Hopper lid, 2,000 a year, opened one-handed from the front over steaming rice. Dimensions run from the hinge axis at mid-width.

- Rim below: 363 wide, from 461 forward to 13 behind; side rests 19.5 down.
- Hinge lugs at ±160, 16 wide, R11.5. Each holds a 2 N m torque hinge by its 10 square barrel, which goes in from the side through the lid: 9.5 square shaft inward to ±117, 13.5 round head outward to ±176. The lid stops just past upright.
- Rim upstand between the lugs, 12 behind, top 13.5 down.
- Inner lid: M4 inserts at ±80, 98 and 343 forward, faces 11.5 up.
- Interlock magnet 10 x 5 x 2: 172 left, 395 forward, 31 down, through a 7 x 34 slot.
- On top: two pads at ±117.5, 369 forward, each with 3.9 pegs 40 apart; a 52 x 30 oval, 407 forward.

Load: a 150 N rice box. Complete, it may weigh 3.2 N m on the axis.

The weight limit rules out a thick lid, and the rice box rules out a plain thin one. So it is a 3 mm PC-ABS moulding over a grid of ribs, ten across at 35 mm pitch and seven along at 40, each about 16 mm deep. If five cross ribs take 150 N at mid-span, they see about 17 MPa. Complete, it should weigh about 1.5 kg, centred 0.21 m out: 3.1 N m, just inside the limit.

Each square shaft is keyed in four ribs, so the hinge's torque goes into the grid and not into one wall. Two slides form these seats. Notches in the rear wall clear the lugs, and their upper edges stop the lid on them when open.

A tab reaches down through the slot with the magnet's seat in its foot. Four bosses take the inserts. The top is sunk 1.5 mm, with peg holes for the pads and a shallow seat for the oval. A lip 144 mm wide at the front gives the fingers a hold.

CAD program (CadQuery, mm):

```python
"""Lid. The hinge axis runs along x at y = 235.5, z = 573.5; the front is toward -y, the left toward -x, and up is +z."""

from math import atan2, cos, degrees, radians, sin, sqrt, tan
import cadquery as cq

SIDES = (1, -1)


def polar(centre, radius, angle):
    return centre[0] + radius * cos(radians(angle)), centre[1] + radius * sin(radians(angle))


def both(*points):
    """Each point, and its twin across the middle plane."""
    return [(side * p[0], *p[1:]) for p in points for side in SIDES]


def grid(across, along, centre=(0, 0)):
    return [(centre[0] + u * across / 2, centre[1] + v * along / 2) for u in SIDES for v in SIDES]


SHELL_PLAN = (182, -226, 249, 31, 20, 1560)
WALL = 3
DRAFT = 2
SHELL_TOP = 544
LID_LOW, LID_TOP, LID_EDGE, LID_NOSE, PANEL_DEEP = 554, 606.5, 15, 33, 1.5
HINGE_Y = 235.5
HINGE_Z = 573.5
LUG_X = 160
LUG_W = 16
LUG_R = 11.5
HINGE_TIP = 9.5
HINGE_HEAD_D = 13.5
HINGE_ENDS = (117, 176)
KNURL = 0.08
HINGE_RIB_X, HINGE_RIB_PITCH, HINGE_RIBS, HINGE_RIB_R = LUG_W / 2 + 2.6, 9.8, 4, 10
PADS = both((117.5, -134))
PAD_PEG = 20
OVAL_Y, OVAL_SIZE = -171.5, (26, 15)
TAB_X, TAB_Y, TAB_W, TAB_LOW, TAB_HOLE, TAB_HOLE_Z = -172, -160, 27, 540, 4, 549
LID_REAR_LOW = 568
INNER_LID_TOP = 585
LID_BOSSES = grid(160, 245, (0, 15))
RIBS_ACROSS = [LID_BOSSES[1][1] + 35 * k for k in range(-1, 9)]
RIBS_ALONG = range(-120, 121, 40)


def slope(angle):
    return tan(radians(angle))


def block(xs, ys, zs):
    size = [max(v) - min(v) for v in (xs, ys, zs)]
    return cq.Workplane(origin=(min(xs), min(ys), min(zs))).box(*size, centered=False)


def prism(points, half):
    """A profile through points (y, z), extruded along x to half on each side."""
    return cq.Workplane("YZ", origin=(-half, 0, 0)).polyline(points).close().extrude(2 * half)


def oblong(half, front, rear, z, x=0):
    return cq.Wire.makePolygon([(x + half, front, z), (x + half, rear, z), (x - half, rear, z), (x - half, front, z)], close=True)


def ruled(*wires):
    return cq.Workplane(obj=cq.Solid.makeLoft(list(wires), True))


def plan(sizes, z, inset=0, setback=0):
    """A cover's outline at height z, drawn in all round by inset, and at the front by setback more."""
    half, front, rear, r_front, r_rear, bow = sizes
    half, front, rear, r_front, r_rear, bow = half - inset, front + inset + setback, rear - inset, r_front - inset, max(r_rear - inset, 1), bow - inset
    corner = (half - r_front, front + bow - sqrt((bow - r_front) ** 2 - (half - r_front) ** 2))
    turn, back = degrees(atan2(corner[1] - front - bow, corner[0])), (half - r_rear, rear - r_rear)
    p = [polar(corner, r_front, a) for a in (turn, turn / 2, 0)] + [polar(back, r_rear, a) for a in (0, 45, 90)]
    q = [(-x, y) for x, y in p]
    return (
        cq.Workplane(origin=(0, 0, z))
        .moveTo(*q[0])
        .threePointArc((0, front), p[0])
        .threePointArc(p[1], p[2])
        .lineTo(*p[3])
        .threePointArc(p[4], p[5])
        .lineTo(*q[5])
        .threePointArc(q[4], q[3])
        .lineTo(*q[2])
        .threePointArc(q[1], q[0])
        .close()
        .val()
    )


def hinge_seat(side):
    """Each hinge's square tip is keyed in four ribs of the lid: 11 MPa at 2 N m. Its round head, which carries no torque, shows in the lid's side; it is wide enough to let the barrel in."""
    start, flats = HINGE_ENDS[0] - 1, HINGE_TIP - KNURL
    square = (
        cq.Workplane("YZ", origin=(side * start, HINGE_Y, HINGE_Z))
        .rect(flats, flats)
        .extrude(side * (LUG_X + 62 - start))
        .edges("|X")
        .fillet(1)
    )
    head = cq.Workplane("YZ", origin=(side * LUG_X, HINGE_Y, HINGE_Z)).circle((HINGE_HEAD_D - KNURL) / 2).extrude(side * 62)
    return square.union(head)


def top_panel(z, grow):
    """The shallow panel in the lid's top; its front edge dips round the oval."""
    half, front, rear, r = 153 + grow, -160 - grow, 219 + grow, 14 + grow
    wave = [(half - r, front), (80, front - 3), (40, front + 10), (0, front + 17)]
    p = [polar((half - r, front + r), r, a) for a in (-90, -45, 0)] + [polar((half - r, rear - r), r, a) for a in (0, 45, 90)]
    q = [(-x, y) for x, y in p]
    return (
        cq.Workplane(origin=(0, 0, z))
        .spline(wave + [(-x, y) for x, y in wave[-2::-1]], tangents=[(-1, 0), (-1, 0)])
        .threePointArc(q[1], q[2])
        .lineTo(*q[3])
        .threePointArc(q[4], q[5])
        .lineTo(*p[5])
        .threePointArc(p[4], p[3])
        .lineTo(*p[2])
        .threePointArc(p[1], p[0])
        .close()
        .val()
    )


def lid_body(inset):
    """The lid: a large round along the front runs into a smaller one along the sides and the rear."""
    top, edge, nose = LID_TOP - inset, LID_EDGE - inset, LID_NOSE - inset
    fall = lambda r, z: r - sqrt(r * r - max(z - top + r, 0) ** 2)
    levels = [LID_LOW - 6 + k * (top - edge - LID_LOW + 6) / 9 for k in range(9)] + [top - edge + edge * sin(radians(a)) for a in range(0, 91, 15)]
    outlines = [plan(SHELL_PLAN, z, inset + (z - SHELL_TOP) * slope(DRAFT) + fall(edge, z), fall(nose, z) - fall(edge, z)) for z in levels]
    body = cq.Workplane(obj=cq.Solid.makeLoft(outlines))
    return body.cut(ruled(top_panel(top - PANEL_DEEP, 0.4 * inset), top_panel(top + 1, 4 + 0.4 * inset)))


def lid_reliefs():
    """Room for the lid to swing past the rim, and the notches whose upper edges stop it on the lugs."""
    top = HINGE_Z + LUG_R + 0.6
    notch = [(LUG_W / 2 + 1.4, 550), (LUG_W / 2 + 1, top), (-LUG_W / 2 - 1, top), (-LUG_W / 2 - 1.4, 550)]
    reliefs = cq.Workplane()
    for side in SIDES:
        reliefs.add(cq.Workplane("XZ", origin=(side * LUG_X, 300, 0)).polyline(notch).close().extrude(300 - HINGE_Y))
    over_upstand = prism([(HINGE_Y + 5, LID_LOW), (300, LID_LOW), (300, LID_REAR_LOW), (HINGE_Y + 6, LID_REAR_LOW)], LUG_X)
    over_rim = (
        prism([(HINGE_Y - 5, LID_LOW - 1), (300, LID_LOW - 1), (300, 561), (HINGE_Y + 7, 561)], 240)
        .edges(cq.selectors.NearestToPointSelector((0, HINGE_Y + 7, 561)))
        .fillet(3)
    )
    return reliefs.add(over_upstand).add(over_rim)


def segment(half, back, reach, z):
    """A bow-shaped outline on the lid's front edge."""
    y = SHELL_PLAN[1] + back
    return cq.Workplane(origin=(0, 0, z)).moveTo(-half, y).threePointArc((0, SHELL_PLAN[1] - reach), (half, y)).close().val()


ceiling = LID_TOP - PANEL_DEEP - WALL
within = lid_body(WALL / 2)


def hinge_rib(x, reach):
    low = oblong(1.1, HINGE_Y - HINGE_RIB_R, 260, HINGE_Z - HINGE_RIB_R, x)
    return ruled(low, oblong(1.5, reach, 260, LID_TOP, x)).intersect(within)


lid = lid_body(0).intersect(block((-200, 200), (-250, 260), (LID_LOW, 620)))
lid = lid.union(ruled(segment(72, 3, 10.5, LID_LOW), segment(70, 3, 10, LID_LOW + 2.5), segment(52, 3, 0.5, LID_LOW + 5.5)))  # finger lip
lid = lid.cut(lid_body(WALL)).cut(ruled(segment(48, -0.3, 7.5, LID_LOW), segment(34, -0.5, 3, LID_LOW + 2)))

for side in SIDES:
    lid = lid.union(hinge_rib(side * (LUG_X + HINGE_RIB_X), HINGE_Y - 16))
lid = lid.cut(lid_reliefs())

past_upstand = prism([(HINGE_Y + 9, LID_LOW), (300, LID_LOW), (300, LID_REAR_LOW), (HINGE_Y + 10.4, LID_REAR_LOW)], LUG_X)
hinge_ribs = cq.Workplane()  # they lead the torque into the grid
for k in range(HINGE_RIBS):
    for side in SIDES:
        hinge_ribs.add(hinge_rib(side * (LUG_X - HINGE_RIB_X - k * HINGE_RIB_PITCH), RIBS_ACROSS[-1] - 16).cut(past_upstand))
lid = lid.union(hinge_ribs)
for side in SIDES:
    lid = lid.cut(hinge_seat(side))

tab = ruled(*(oblong(half, TAB_Y - wide, TAB_Y + wide, z, TAB_X) for half, wide, z in ((1.1, TAB_W / 2 - 1, TAB_LOW), (1.8, TAB_W / 2 + 1, LID_TOP))))
lid = lid.union(tab.intersect(within.union(block((-180, 0), (-200, 0), (TAB_LOW, LID_LOW)))))
lid = lid.cut(block((TAB_X - 3, TAB_X + 3), (TAB_Y - 5, TAB_Y + 5), (TAB_LOW, TAB_LOW + 5)))  # seat of the interlock magnet
lid = lid.cut(cq.Workplane("YZ", origin=(TAB_X - 3, TAB_Y, TAB_HOLE_Z)).circle(TAB_HOLE / 2).extrude(6))

rib = ((0.75, INNER_LID_TOP + 1), (1, LID_TOP))  # a grid of ribs bears a full rice box
ribs_across = cq.Workplane()
for y in RIBS_ACROSS:
    ribs_across.add(ruled(*(oblong(190, y - half, y + half, z) for half, z in rib)).intersect(within))
lid = lid.union(ribs_across)
ribs_along = cq.Workplane()
for x in RIBS_ALONG:
    ribs_along.add(ruled(*(oblong(half, -240, 260, z + 0.5, x) for half, z in rib)).intersect(within))
lid = lid.union(ribs_along)

# bosses for inserts
boss_tips = cq.Workplane(origin=(0, 0, INNER_LID_TOP)).pushPoints(LID_BOSSES)
lid = lid.union(boss_tips.circle(10 / 2).extrude(ceiling - INNER_LID_TOP + 1, taper=-0.6))
for x, y in LID_BOSSES:
    tip = cq.Workplane(origin=(x, y, INNER_LID_TOP))
    lid = lid.cut(tip.circle(5 / 2).extrude(8, combine=False))
    tip = cq.Workplane(origin=(x, y, INNER_LID_TOP))
    lid = lid.cut(tip.circle(4.6 / 2).extrude(ceiling - INNER_LID_TOP, taper=0.6))

pegs = [(x + side * PAD_PEG, y) for x, y in PADS for side in SIDES]
lid = lid.cut(cq.Workplane(origin=(0, 0, ceiling - 1)).pushPoints(pegs).circle(4 / 2).extrude(6))
lid = lid.cut(cq.Workplane(origin=(0, OVAL_Y, LID_TOP - 0.6)).ellipse(OVAL_SIZE[0] + 0.2, OVAL_SIZE[1] + 0.2).extrude(2))

result = lid
```
